Two splayed legs of a step stool need a tie near the floor, to stop them racking or spreading sideways. Measured from the tie's middle, each leg's centre is 170.5 mm out. The legs are hollow aluminium boxes, 20 mm wide along the tie, and tilted 4° from square to it. Each has a 16.2 mm hole right through, with a 90° countersink on its outer face that opens to 18.6 mm. The joint must hold the leg in both directions without squeezing its thin walls. A soft plug, made for a 13.6 mm bore, closes each end afterwards. The pull from a loaded leg is about 130 N, and a label tells people not to stand on the tie. We use 100,000 a year, indoors and in damp garages.

A tube can lock itself to the legs, which saves screws and welding. I use 16 × 1.2 mm in 6061-T4, a temper soft enough to form. It passes the 16.2 mm holes and leaves the 13.6 mm bore for the plugs. The 130 N pull puts only 130 / 56 = 2.3 MPa in the wall.

A bead, 20 mm across and 4.5 mm wide, stands against each leg's inner face. It is tilted 4° to lie flat there. Outside, the end is flared from 16 to 20 mm into the countersink. Bead and flare hold the leg from both sides.

The beads are formed first, then the legs go on and the ends are flared while jaws hold the tube, so the hollow legs don't take the forming force. The blank is sawn longer by what the beads and flares use up.

The part in OpenSCAD (millimetres):

```openscad
// Cross tube. As set: each leg stands against a bead, and the end is flared into the leg's countersink.

$fn = 96;

LEG_W = 20;
SPLAY = 4;  // each leg's tilt from square to the tube
LEG_X = 160.5;  // middle of a leg's top
TUBE_AT = 144;
TUBE_D = 16;
BEAD_W = 4.5;
BEAD_D = 20;  // no wider than the tube can be swelled
TUBE_WALL = 1.2;
BEAD_WALL = 1;
FLARE_D = 20;  // flared by a quarter, as for a pipe fitting, in a countersink on the tube's axis
FLARE_SEAT = 18.6;
TUBE_X = LEG_X + TUBE_AT * sin(SPLAY);
HALF_LEG = LEG_W / 2 / cos(SPLAY);

bore = TUBE_D / 2 - TUBE_WALL;
r = TUBE_D / 2;
rim = FLARE_D / 2;
neck = TUBE_X + HALF_LEG - (FLARE_SEAT - TUBE_D) / 2;
lip = BEAD_WALL * sin(45);
end = neck + rim - r;

// [radius, distance along the tube]
right = [[bore, neck + TUBE_WALL / 3], [rim - lip, end + lip], [rim, end], [r, neck]];
left = [for (i = [len(right) - 1 : -1 : 0]) [right[i][0], -right[i][1]]];

module tube() {
    rotate([0, 90, 0])
        rotate_extrude()
            polygon(concat(right, left));
}

// A round-edged disc, inset by wall on every side
module disc(wall) {
    width = BEAD_W - 2 * wall;
    radius = BEAD_D / 2 - wall;
    fillet = 0.4 * width;

    rotate_extrude()
        hull() {
            translate([0, -width / 2])
                square([radius - fillet, width]);
            for (y = [-1, 1])
                translate([radius - fillet, y * (width / 2 - fillet)])
                    circle(fillet);
        }
}

// One disc against the inner face of each leg
module discs(wall) {
    for (side = [1, -1])
        translate([side * TUBE_X, 0, 0])
            rotate([0, side * (90 - SPLAY), 0])
                translate([0, 0, -(LEG_W + BEAD_W) / 2])
                    disc(wall);
}

difference() {
    union() {
        tube();
        // the beads start halfway through the tube's wall
        difference() {
            discs(0);
            rotate([0, 90, 0])
                cylinder(h = 2 * end, r = bore + TUBE_WALL / 2, center = true);
        }
    }
    discs(BEAD_WALL);
}
```
